This body shares nitrogen among twelve needles above an evaporator's tubes. Datum: centre of its underside, in mm.

The needles, 2.1 mm thick, stand four along x by three along y at 26.5 mm pitch; gas enters their 0.7 mm side ports 8 mm up. Under each go an EPDM ring, 1.8 mm bore and cord, and an M6x0.75 gland reaching 4.2 mm in.

The lid seats 15 mm up on a 3 x 1.5 mm silicone gasket; its 8.9 x 88.4 mm ribs hang 5.8 mm along each row. M4 screws hold it at (0, ±41), (±52.5, 0), (±52.5, ±41), (±26.5, ±13.25).

The hose nipple, M8x1, enters 9 mm at (57, 26.5, 7.5); the arm's M4 screws enter 8 mm at (±28, 46, 7.5).

Gas: 0.8 bar, 5 L/min, shared within a tenth. The head takes a 30 N push. Solvent vapour surrounds it. 1,000 a year.

Equal sharing needs one roomy pocket, so I mill three channels, 9 mm wide and 7.7 mm deep, and join them by a fourth, 6 mm wide. The lid's ribs leave 1.9 mm for gas: 83,300 / (9 × 1.9) = 4,900 mm/s, worth about 15 Pa. The ports drop about 450 Pa, so they set the flow. Sharing is still to be tested.

The body is bare aluminium, 114 × 92 × 15 mm.

- Ring seats: 5.2 mm bores leave (5.2 − 2.1) / 2 = 1.55 mm for the cord, a 14% squeeze. They stop 0.8 mm below the channel floor, and that ledge keeps the ring in place.
- Gasket groove: 1.2 mm deep, for a 20% squeeze with the lid on metal; 4.5 mm wide, so the rubber can spread. A 0.8 mm wall keeps it out of the channels.
- Side holes: the nipple's breaks into a channel's end. The arm's are blind and stop 4 mm short of the pocket.

CAD program (CadQuery, mm):

```python
"""Manifold."""

import math
import cadquery as cq

CLEAR = {3: 3.4, 4: 4.5}
PITCH = 26.5
WELLS = [((i - 1.5) * PITCH, (j - 1) * PITCH) for j in range(3) for i in range(4)]
HEAD_Z = 293
BODY = (114, 92, 15)
RECESS_DEPTH = 1.2
RECESS_W = 4.5
RECESS_LAND, RECESS_BEND = 0.8, 6  # a wall keeps the gasket out of the channels
BOLTS = [(x, y) for x in (-52.5, 0, 52.5) for y in (-41, 0, 41) if x or y] + [(x * PITCH, y * PITCH / 2) for x in (-1, 1) for y in (-1, 1)]
ROWS = [(0, j * PITCH) for j in (-1, 0, 1)]
CHANNEL_W = 9
CHANNEL_DEPTH = 7.7
CROSS_W = 6
GLAND_TAP = 4.15
SEAT_D = 5.2
SEAT_DEPTH = 6.5
NEEDLE_HOLE = 2.3
NIPPLE_Y = PITCH
NIPPLE_TAP = 11
ARM_Z = 294
ARM_SCREW_Z = 6.5
ARM_SCREWS, ARM_THREAD = (-28, 28), 9.1
PITCHES = {3: 0.5, 4: 0.7, 5: 0.8, 6: 1}


def tan(degrees):
    return math.tan(math.radians(degrees))


def tapped(origin, outward, d, depth, pitch=None):
    """A tapped hole in from `origin`, ending in a 140 degree point."""
    pitch = pitch or PITCHES[d]
    r = (d - pitch) / 2
    end = depth + 1.7 * pitch
    return (
        cq.Workplane(cq.Plane(origin, outward, (0, 0, 1)))
        .polyline([(0, 0), (0, d / 2), (-depth, d / 2), (-depth, r), (-end, r), (-end - r * tan(20), 0)])
        .close()
        .revolve(360, (0, 0, 0), (1, 0, 0))
    )


def gland_seats():
    """The gland's thread, the O-ring's seat and the needle's hole, up from the underside."""
    wells = cq.Workplane("XY").pushPoints(WELLS)
    return (
        wells.circle(6 / 2).extrude(GLAND_TAP)
        .union(wells.circle(SEAT_D / 2).extrude(SEAT_DEPTH))
        .union(wells.circle(NEEDLE_HOLE / 2).extrude(SEAT_DEPTH + 1.5))
    )


def gallery(depth, margin=0):
    """Three channels, one under each row, joined by a fourth; or the line `margin` outside them."""
    top = cq.Workplane("XY", origin=(0, 0, BODY[2]))
    width = CHANNEL_W + 2 * margin
    plan = (
        top.pushPoints(ROWS).slot2D(3 * PITCH + width, width).extrude(-depth)
        .union(top.rect(CROSS_W + 2 * margin, 2 * PITCH).extrude(-depth))
    )
    if margin:
        corners = cq.selectors.BoxSelector((-PITCH, -PITCH, 0), (PITCH, PITCH, BODY[2]))
        plan = plan.edges("|Z").edges(corners).fillet(RECESS_BEND - margin)
    return plan


def gasket_track(width):
    middle = RECESS_LAND + RECESS_W / 2
    return gallery(RECESS_DEPTH, middle + width / 2).cut(gallery(RECESS_DEPTH, middle - width / 2))


body = (
    cq.Workplane("XY")
    .box(*BODY, centered=(True, True, False))
    .edges("|Z")
    .chamfer(0.5)
    .cut(gallery(CHANNEL_DEPTH))
    .cut(gasket_track(RECESS_W))
    .cut(gland_seats())
    .cut(cq.Workplane("XY").pushPoints(BOLTS).circle(CLEAR[4] / 2).extrude(BODY[2]))
    .cut(tapped((BODY[0] / 2, NIPPLE_Y, BODY[2] / 2), (1, 0, 0), 8, NIPPLE_TAP, 1))
)
for x in ARM_SCREWS:
    body = body.cut(tapped((x, BODY[1] / 2, ARM_Z + ARM_SCREW_Z - HEAD_Z), (0, 1, 0), 4, ARM_THREAD))

result = body
```
